- 12,000 a year.
- Holds a spray hose under the arm of a crop-spraying drone, so that it can't swing up toward the propeller.
- The arm is a round, painted tube of 20 mm. One end is free during assembly.
- The hose is 8 mm outside and runs parallel to the arm, its axis 28 mm below the arm's axis, in line with the nozzle's inlet.
- The arm is folded by hand for transport, so the hose moves and bends near this point.
- The part must stay where it is put along the tube under vibration, without marking the paint.
- Rain, sun and spray liquid, 0 to 40 °C.

Because the tube's end is free at assembly, the clip can be a closed ring, with no screw or latch to lose. I press it in EPDM, which stands weather and water and is soft on paint.

The ring's bore is 19.2 mm, so it stretches by 4 % on the 20 mm tube and grips by itself. A second eye, with an 8 mm bore, holds the hose 28 mm below without pinching it. Both rings have 2.5 mm walls, and a web of the same thickness joins them, so the rubber cures evenly.

The clip is 10 mm wide. The walls lean 1° from the middle toward both sides, and the mould parts in that middle plane. Both bores are therefore tightest at their centre, and the part lifts out of either half.

The model, in CadQuery:

```python
"""Hose clip. A closed rubber ring that is stretched onto the branch (the arm's tube), and an eye for the hose.
The arm's axis is z, and +x points down."""

import cadquery as cq

BRANCH_D = 20
CLIP_WALL = 2.5
CLIP_W = 10
HOSE_DROP = 28
HOSE_D = 8
TAPER = 1

grip = BRANCH_D / 2 - 0.4

ring = cq.Workplane("XY").circle(grip + CLIP_WALL).extrude(CLIP_W / 2, both=True, taper=TAPER)
eye = (
    cq.Workplane("XY", origin=(HOSE_DROP, 0, 0))
    .circle(HOSE_D / 2 + CLIP_WALL)
    .extrude(CLIP_W / 2, both=True, taper=TAPER)
)
web = (
    cq.Workplane("XY", origin=(HOSE_DROP / 2, 0, 0))
    .rect(HOSE_DROP, CLIP_WALL)
    .extrude(CLIP_W / 2, both=True, taper=TAPER)
)

# the holes widen towards both ends
branch_hole = cq.Workplane("XY").circle(grip).extrude(CLIP_W / 2, both=True, taper=-TAPER)
hose_hole = (
    cq.Workplane("XY", origin=(HOSE_DROP, 0, 0))
    .circle(HOSE_D / 2)
    .extrude(CLIP_W / 2, both=True, taper=-TAPER)
)

result = ring.union(web).union(eye).cut(branch_hole).cut(hose_hole)
```
